Design the back and side walls of an outdoor breaker cabinet, 365 mm wide, 116 deep, 967 high, at most 8 kg. One person hangs it, exposed to rain, at least 4 mm off the wall. 6,000 a year. With x from the centre, y forward from the back and z up from the floor:
- wall screws: x 0, ±133.5 at z 121; ±133.5 at z 928; 7 mm hanging screw at x 0, z 933
- conduit up to trade size 2 1/2: back z 61; sides y 48, z 65
- floor lips inside, 15 high; hood sides at x ±187, z 955, the door's flange rising between
- left wall, y 91: hinge pins z 109, 789; M4 stop z 185.5
- interior: 2.3 mm toes x ±70, z 154; M5 x ±85, z 607.5
- breaker: M4 x ±19.05, z 607.8, 753.2
- earth bars: M4 x ±163, z 641.7, 832.2
- bonding: M6 x 117, z 574.1
- dead front, the cover over the live parts: top edge between side dimples at y 107, z 930 and y 96, z 910

The walls must be light, keep rain out and carry everything else. One U of 1.5 mm galvanised steel has no seam at the back corners. It weighs about 597 x 967 x 1.5 mm at 7.85 g/cm³ = 6.8 kg; 2 mm sheet would make 9.1 kg and break the limit. At 6,000 a year, dies pay for the many knockouts and forms. The sides are then folded on a brake, and powder goes on last, with all threads and the earth bars' seats masked: powder there would clog the screws and break the path to earth.

Embosses 6 mm high hold the back off the wall. The upper two stay shut against rain until they are drilled on site, and the hanger is a louvre that opens downward. Side embosses 4.5 mm high carry the hood and leave that gap for the door's flange.

Collars give the M4 threads 1.5 + 1.3 = 2.8 mm, or four turns; bare sheet gives two. Lanced tabs hold the interior's toes, raised bridges stop the floor's lips, and half-sheared pips key the hinge pins. Concentric knockouts offer several conduit sizes in one place.

The tabs stand 2.6 mm off the wall's inside. A gap of 2.3 mm, as thick as the toes, would leave them no play, and powder would narrow it further. Two coats of about 0.08 mm, on wall and tab, take 0.16 of the added 0.3 mm and leave the toes 0.14 mm to slide.

The model, in CadQuery:

```python
"""Box: its back and side walls. z = 0 is the floor's underside and y = 0 the back's outside.
The front lies toward -y, so that the brief's y 48 is -48 here."""

import math
import cadquery as cq

DOWN, BACK, FRONT, RIGHT, LEFT = (0, 0, -1), (0, 1, 0), (0, -1, 0), (1, 0, 0), (-1, 0, 0)
SIDES = (-1, 1)
SHEET, BEND_R = 1.5, 1.5
HALF = SHEET / 2
COLLAR_H = 1.3
BOX_W, BOX_D, BOX_H = 365, 116, 970
SIDE_X = BOX_W / 2
WALL_TOP = BOX_H - SHEET - BEND_R
STAND_OFF, MOUNT_X, MOUNT_LOW_Z, MOUNT_TOP_Z = 6, 133.5, 121, 928
MOUNT_LOW_D, MOUNT_TOP_D, MOUNT_HOLE = 13, 17, 7  # the upper two stay shut against rain and are drilled on site
HANGER_Z, HANGER_W, HANGER_H, HANGER_SLOT, HANGER_RISE = 916.5, 31, 34, 8, 16.5
KO_STEP, KO_CRACK = 1.3, 0.03
KO_RING_TIE, KO_SLUG_TIE = 0.33, 0.27  # shares of the diameter: a slug bears 44 N at its far edge, and folds before its rings
KO_12 = 22.2
KO_1 = 34.5
KO_112 = 50
KO_2 = 62.7
KO_212 = 75.4
KO_LARGE = (KO_212, KO_2, KO_112, KO_1)
BACK_KO_Z, SIDE_KO_Y, SIDE_KO_Z = 61, -48, 65
BACK_KOS = [(0, KO_LARGE), (-74, (KO_1, KO_12)), (74, (KO_1, KO_12)), (-134.5, (KO_112, KO_1)), (134.5, (KO_112, KO_1))]
FLOOR_LIP, LANCE_X, LANCE_Y = 15, 97, -82
LIP_STOP = (13, 4, 2)  # length, width, height
LANCE_Z = FLOOR_LIP + LIP_STOP[1] / 2
BACK_DIMPLE, SIDE_DIMPLE = (9, 2.5), (4, 4)  # across the top, height
BACK_DIMPLES = [(85, 759), (118.5, 725)]
SIDE_DIMPLES = [(-107, 930), (-96, 910)]  # the dead front's top edge goes between them
PIP_D, PIP_H, SIDE_PIP, BACK_PIP = 2.5, 0.9, (-95.5, 26.5), (109, 0, 951)
MOUNT_SCREW = 4
GROUND_SCREW = 4
PAN_SCREW = 5
STOP_SCREW = 4
HOOD_X = 188.5
HOOD_PADS_Y = (-84, -26)
HOOD_PAD_Z = 955
HOOD_PAD_D = 8
HUB_COLLAR_H = 1.7
PIN_Y = -91
PIN_RISE = 73
PIN_KEY = 10
HINGE_HOLE = 2.7
PIN_FEET_Z = (109, 789)
STOP_SCREW_Z = PIN_FEET_Z[0] + PIN_RISE + 3.5
SPACE, POLE = 25.4, 38.1  # one-inch plug-on breakers
MODULE, MODULES = 3 * SPACE, 5
MODULE_ZS = [177.6 + k * MODULE for k in range(MODULES)]
HEAD_Z = MODULE_ZS[-1] + MODULE / 2
WINDOW_X0 = 65
WINDOW_X1 = 75
WINDOW_L = 15
HEAD_EAR = (85, 87)
TOE_H = 2.3
TOE_PLAY = 0.3  # under the tabs; powder takes about half of it
PAN_TAB_W = 8
PAN_TAB_L = 14
PORT_PITCH = MODULE / 8
NEUTRAL_Z = 164.5
LUG_PORT = 43
LUG_Z = NEUTRAL_Z + LUG_PORT * PORT_PITCH
BOND_X = 117
BOND_SCREW = 6
GROUND_X = 163
GROUND_Z = 565.5
GROUND_FIXINGS = (8, 28)
BREAKER_Z = 680.5
TERMINAL_Y = 72.7
BREAKER_MOUNTS = [(s * POLE / 2, t * TERMINAL_Y) for t in SIDES for s in SIDES]


def tan(angle):
    return math.tan(math.radians(angle))


def both_sides(half):
    """The corners of an outline that is symmetric about x = 0, from those of its right half."""
    return [*half, *((-x, y) for x, y in reversed(half))]


def rounds(places, way, d, length, end_d=None):
    """Cylinders, or cones to end_d, from each place along a way."""
    way = cq.Vector(way)
    if end_d is None:
        solids = [cq.Solid.makeCylinder(d / 2, length, cq.Vector(p), way) for p in places]
    else:
        solids = [cq.Solid.makeCone(d / 2, end_d / 2, length, cq.Vector(p), way) for p in places]
    return cq.Workplane("XY").newObject(solids)


def shifted(places, way, by):
    return [cq.Vector(p) + cq.Vector(way) * by for p in places]


def emboss(body, places, way, top_d, h, t=SHEET):
    body = body.union(rounds(shifted(places, way, t), way, top_d + 2 * h, h, top_d))
    return body.cut(rounds(places, way, top_d + 2 * h, h, top_d))


def collar(body, places, way, d, h=COLLAR_H, t=SHEET):
    body = body.union(rounds(shifted(places, way, t), way, d + t, h))
    return body.cut(rounds(places, way, d, t + h))


def half_shear(body, places, way, d, h, t=SHEET):
    body = body.union(rounds(shifted(places, way, t), way, d, h))
    return body.cut(rounds(places, way, d, h))


def knockout_cuts(diameters):
    """For each ring and the slug: its diameter, how far its tie lies from the middle, and its slope to the metal round it."""
    shares = [*[KO_RING_TIE] * (len(diameters) - 1), KO_SLUG_TIE]
    ties = [d / 2 * math.sqrt(1 - share**2) for d, share in zip(diameters, shares)]
    return [(d, tie, (-1) ** k * KO_STEP / (tie + d / 2)) for k, (d, tie) in enumerate(zip(diameters, ties))]


def knockout(body, place, way, diameters):
    """Rings and slug are sheared round and set alternately in and back. Their ties form one spine that widens outward"""
    seat, cuts = cq.Plane(origin=place, xDir=DOWN, normal=way), knockout_cuts(diameters)
    for k, (d, tie, _) in enumerate(cuts, 1):
        near, far = (sum(slope * (root - x) for _, root, slope in cuts[:k]) for x in (tie, -d / 2))
        tie_half = math.sqrt((d / 2) ** 2 - tie**2)
        opening = (
            cq.Workplane(seat)
            .moveTo(tie, tie_half)
            .threePointArc((-d / 2, 0), (tie, -tie_half))
            .close()
            .extrude(2 * SHEET, both=True)
        )
        disc = (
            cq.Workplane("XZ")
            .polyline([(tie, near), (tie, near + SHEET), (-d / 2, far + SHEET), (-d / 2, far)])
            .close()
            .extrude(d / 2, both=True)
            .intersect(cq.Workplane("XY").circle(d / 2 - KO_CRACK).extrude(2 * SHEET, both=True))
        )
        body = body.cut(opening).union(disc.val().moved(cq.Location(seat)))
    return body


def bridge(body, place, way, along, length, width, h):
    """A strip that is cut along both sides and raised between two ramps."""
    plane = cq.Plane(origin=place, xDir=along, normal=cq.Vector(along).cross(cq.Vector(way)))
    hump = (
        cq.Workplane(plane)
        .polyline(both_sides([(length / 2, 0), (length / 2 - h, h)]))
        .close()
        .extrude(width / 2, both=True)
    )
    return body.union(hump.translate(cq.Vector(way) * SHEET)).cut(hump)


def louvre(body, plane, length, width, h):
    """A hood that is cut open along its edge toward the plane's -y and falls to the other three."""
    hood = (
        cq.Workplane("XZ")
        .polyline(both_sides([(length / 2, 0), (length / 2 - h, h)]))
        .close()
        .extrude(width / 2, both=True)
        .intersect(
            cq.Workplane("YZ")
            .polyline([(-width / 2, 0), (width / 2, 0), (-width / 2, h)])
            .close()
            .extrude(length, both=True)
        )
    )
    seat = cq.Location(plane)
    return body.union(hood.translate((0, 0, SHEET)).val().moved(seat)).cut(hood.val().moved(seat))


def in_back(points):
    return [(x, -SHEET, z) for x, z in points]


LOW_MOUNTS, TOP_MOUNTS = in_back((x, MOUNT_LOW_Z) for x in (-MOUNT_X, 0, MOUNT_X)), in_back((s * MOUNT_X, MOUNT_TOP_Z) for s in SIDES)
HANGER, HANGER_SEAT = in_back([(0, HANGER_Z + HANGER_H / 2), (0, HANGER_Z + HANGER_RISE)])
BOX_EMBOSSES = [  # places, way, across the top, height
    (LOW_MOUNTS, BACK, MOUNT_LOW_D, STAND_OFF), (TOP_MOUNTS, BACK, MOUNT_TOP_D, STAND_OFF),
    ([(s * x, 0, z) for x, z in BACK_DIMPLES for s in SIDES], FRONT, *BACK_DIMPLE),
    *(([(s * SIDE_X, y, z) for y, z in SIDE_DIMPLES], (-s, 0, 0), *SIDE_DIMPLE) for s in SIDES),
    *(([(s * (SIDE_X - SHEET), y, HOOD_PAD_Z) for y in HOOD_PADS_Y], (s, 0, 0), HOOD_PAD_D, HOOD_X - SHEET - SIDE_X) for s in SIDES)]
BOX_KNOCKOUTS = [*(((x, 0, BACK_KO_Z), FRONT, sizes) for x, sizes in BACK_KOS), *(((s * SIDE_X, SIDE_KO_Y, SIDE_KO_Z), (-s, 0, 0), KO_LARGE) for s in SIDES)]
BOX_COLLARS = [  # places, way, thread, height: for breaker, ground bars, pan, bonding screw and door stop
    (in_back((x, BREAKER_Z + y) for x, y in BREAKER_MOUNTS), BACK, MOUNT_SCREW, COLLAR_H),
    (in_back((s * GROUND_X, GROUND_Z + k * PORT_PITCH) for s in SIDES for k in GROUND_FIXINGS), BACK, GROUND_SCREW, COLLAR_H),
    (in_back((s * HEAD_EAR[0], HEAD_Z + HEAD_EAR[1]) for s in SIDES), BACK, PAN_SCREW, COLLAR_H),
    (in_back([(BOND_X, LUG_Z)]), BACK, BOND_SCREW, HUB_COLLAR_H),
    ([(-SIDE_X, PIN_Y, STOP_SCREW_Z)], RIGHT, STOP_SCREW, COLLAR_H)]
LIP_STOPS = [stop for s in SIDES for stop in (((s * LANCE_X, 0, LANCE_Z), FRONT, RIGHT), ((s * SIDE_X, LANCE_Y, LANCE_Z), (-s, 0, 0), BACK))]
BOX_PIPS = [*((SHEET - SIDE_X, PIN_Y, z - PIN_KEY) for z in PIN_FEET_Z), (SIDE_X, *SIDE_PIP)]  # the left two key the hinge pins
TOE_Y = WINDOW_L / 2 - SPACE
PAN_TABS = in_back((s * (WINDOW_X0 + WINDOW_X1) / 2, MODULE_ZS[0] + TOE_Y + 1 - PAN_TAB_L / 2) for s in SIDES)

inside = (
    cq.Workplane("XY")
    .box(BOX_W - 2 * SHEET, BOX_D, WALL_TOP, centered=(True, False, False))
    .translate((0, -BOX_D - SHEET, 0))
    .edges("|Z and >Y")
    .fillet(BEND_R)
)
box = (
    cq.Workplane("XY")
    .box(BOX_W, BOX_D, WALL_TOP, centered=(True, False, False))
    .translate((0, -BOX_D, 0))
    .edges("|Z and >Y")
    .fillet(BEND_R + SHEET)
    .cut(inside)
)
for form in BOX_KNOCKOUTS:
    box = knockout(box, *form)
for form in BOX_EMBOSSES:
    box = emboss(box, *form)
for form in BOX_COLLARS:
    box = collar(box, *form)
for form in LIP_STOPS:
    box = bridge(box, *form, *LIP_STOP)
box = half_shear(box, BOX_PIPS, LEFT, PIP_D, PIP_H)
box = half_shear(box, [BACK_PIP], FRONT, PIP_D, PIP_H)
box = louvre(box, cq.Plane(origin=HANGER, xDir=LEFT, normal=BACK), HANGER_W, HANGER_H, STAND_OFF)
box = box.cut(rounds([HANGER_SEAT], BACK, HANGER_SLOT, SHEET + STAND_OFF))
box = box.cut(
    cq.Workplane("XY")
    .box(HANGER_SLOT, STAND_OFF, HANGER_RISE, centered=(True, False, False))
    .translate((0, 0, HANGER_Z))
)
box = box.cut(rounds(LOW_MOUNTS, BACK, MOUNT_HOLE, STAND_OFF + SHEET))
box = box.cut(rounds([(-SIDE_X, PIN_Y, z) for z in PIN_FEET_Z], RIGHT, HINGE_HOLE, SHEET))

# Lanced tabs hold the foot of the pan
step, mitre = TOE_H + TOE_PLAY + SHEET, HALF * tan(22.5)
for x, _, z in PAN_TABS:
    root, tip = z - PAN_TAB_L / 2, z + PAN_TAB_L / 2 - step * tan(22.5)
    tab = [(0, root - mitre), (0, root + mitre), (-step, root + step + mitre), (-step, tip), (-step - SHEET, tip), (-step - SHEET, root + step - mitre), (-SHEET, root - mitre)]
    window = (
        cq.Workplane("XY")
        .box(PAN_TAB_W, SHEET, PAN_TAB_L, centered=(True, False, False))
        .translate((x, -SHEET, root))
    )
    box = box.cut(window).union(
        cq.Workplane("YZ", origin=(x, 0, 0)).polyline(tab).close().extrude(PAN_TAB_W / 2, both=True)
    )

result = box
```
